The underside of a hoist's handle needs a cover that takes knocks from workpieces and comes off for service; 600 a year. It carries no lifted load.

The datum is the rubber band's lower edge, on the rope's axis; "front" is the display's side.

- Band: opening 124.6 x 103.6, corners 33.8, centred 8.5 to the front. The shell closes it from below.
- Chassis: flat underside 33 up, with 4.5 mm holes 38 front and 24 back, each 30 to either side. M4 threads lie above them, and the screws come from below.
- Neck: its top face is 14 down, 67 across, with a 46 mm spigot and three M3 threads on a 54 circle, one at the front.
- A 5 mm sensor stands 28 mm to the left, as one faces the display.

Knocks call for PC-ABS, and the shape repays a mould only if the tool stays simple. So everything on the shell is drawn in one direction, without slides.

It is a dish with a 2.5 mm wall, from 128 x 107 mm at the rim to 104 x 88 at a floor 14 mm lower. A lip about 1.3 mm thick stands 3 mm up inside the band, with 0.15 mm of play, and centres the two.

The chassis is 47 mm above the floor. Four tubes reach up to it, so that short M4 screws do and clamping doesn't bend the dish. Their bores narrow from 9.6 to 8.4 mm, a draft of about 0.8 degrees, and end in 2.5 mm of material under the screw heads. The walls are 1.8 mm, thinner than the floor, to keep sink marks down.

The floor has a 46.2 mm hole for the neck's spigot, three screw holes and one for the sensor.

CAD program (build123d, mm):

```python
"""Lower shell."""

import functools
import math
from build123d import *

CLEAR = {2: 2.4, 3: 3.4, 4: 4.5, 5: 5.5, 6: 6.6, 8: 9, 10: 11}
SHELL_WALL = 2.5
RIM = 2.2
LIP_H = 3
LIP_GAP = 0.15
LIP_IN = 3.2
LOWER_OUTLINES = [(0, -8.5, 64, 53.5, 35.5), (-14, -7, 52, 44, 30)]
SHELL_SCREWS = [(-7 + x, y) for x in (-31, 31) for y in (-30, 30)]
CHASSIS_Z = 33
NECK_SPIGOT = 46
NECK_PCD = 54
HAND_SENSOR_R = 28
DOWN, UP = (Align.CENTER, Align.CENTER, Align.MAX), (Align.CENTER, Align.CENTER, Align.MIN)


def circle(pcd, count, start=0):
    return [(pcd / 2 * math.cos(a), pcd / 2 * math.sin(a)) for a in (math.radians(start + 360 * k / count) for k in range(count))]


def rounded(points, plane=Plane.XY):
    """A flat outline of (u, v); a third number rounds that corner."""
    face = Face(Wire.make_polygon([(*p[:2], 0) for p in points]))
    for u, v, r in (p for p in points if len(p) > 2 and p[2] > 0):
        face = face.fillet_2d(r, [face.vertices().sort_by_distance((u, v, 0))[0]])
    return plane.location * (face if face.normal_at().Z > 0 else -face)


def outline(row, by=0.0, z=None):
    """One of the handle head's rounded rectangles, moved inward."""
    level, x, length, width, r = row
    return rounded([(x + i * (length - by), j * (width - by), r - by) for i, j in ((-1, -1), (1, -1), (1, 1), (-1, 1))], Plane.XY.offset(level if z is None else z))


def between(rows, z):
    part = (z - rows[0][0]) / (rows[1][0] - rows[0][0])
    return tuple(a + (b - a) * part for a, b in zip(*rows))


def head_form(rows, by, edge):
    """A shell as a solid, from its rim to its closed end, whose edge is rounded; or its inside at the wall's thickness."""
    way = math.copysign(1, rows[1][0] - rows[0][0])
    lean = math.hypot(1, (rows[0][2] - rows[1][2]) / (rows[1][0] - rows[0][0]))
    with BuildPart() as form:
        loft([outline(rows[0], by * lean), outline(between(rows, rows[1][0] - way * by), by * lean)], ruled=True)
        fillet(form.faces().sort_by(Axis.Z)[-1 if way > 0 else 0].edges(), edge - by)
    return form.part


def rim_lip(row, way, by):
    """The lip that centres a shell in the band, as a solid."""
    return Solid.make_loft([outline(row, by, row[0] + way).outer_wire(), outline(row, by + 0.1, row[0] - way * LIP_H).outer_wire()], True)


def lip_room(row, way, reach=36):
    """What lies within the lip, from its edge to so far into the shell."""
    return Solid.make_loft([outline(row, LIP_IN + (LIP_H + far) / 50, row[0] + way * far).outer_wire() for far in (-LIP_H, reach)], True)


WELL_TOP, WELL_FOOT, WELL_WALL, LOWER_FLOOR = 8.4, 9.6, 1.8, LOWER_OUTLINES[1][0]
NECK_SCREWS = circle(NECK_PCD, 3, 60)
HAND_SENSOR_AT = (0, HAND_SENSOR_R)
HAND_SENSOR_D = 5


def screw_wells(grow):
    with BuildPart() as wells:
        with Locations(*[(x, y, LOWER_FLOOR) for x, y in SHELL_SCREWS]):
            Cone(WELL_FOOT / 2 + grow, WELL_TOP / 2 + grow, CHASSIS_Z - LOWER_FLOOR - SHELL_WALL * (1 - grow / WELL_WALL), align=UP)
    return wells.part


@functools.cache
def make_lower_shell():
    with BuildPart() as tubes:
        add(screw_wells(WELL_WALL))
        split(bisect_by=Plane.XY.offset(LOWER_FLOOR + 1.5))
    with BuildPart() as shell:
        add(head_form(LOWER_OUTLINES, 0, 7))
        add(rim_lip(LOWER_OUTLINES[0], -1, RIM - 0.5 + LIP_GAP))
        add([head_form(LOWER_OUTLINES, SHELL_WALL, 7) & lip_room(LOWER_OUTLINES[0], -1), lip_room(LOWER_OUTLINES[0], -1, 0)], mode=Mode.SUBTRACT)
        add(tubes.part)
        add(screw_wells(0), mode=Mode.SUBTRACT)
        with Locations(*[(x, y, CHASSIS_Z) for x, y in SHELL_SCREWS]):
            Cylinder(CLEAR[4] / 2, 4, align=DOWN, mode=Mode.SUBTRACT)
        with BuildSketch(Plane.XY.offset(LOWER_FLOOR)):
            Circle(NECK_SPIGOT / 2 + 0.1)
            with Locations(*NECK_SCREWS):
                Circle(CLEAR[3] / 2)
            with Locations(HAND_SENSOR_AT):
                Circle(HAND_SENSOR_D / 2 + 0.5)
        extrude(amount=SHELL_WALL + 1, mode=Mode.SUBTRACT)
    return shell.part


result = make_lower_shell()
```
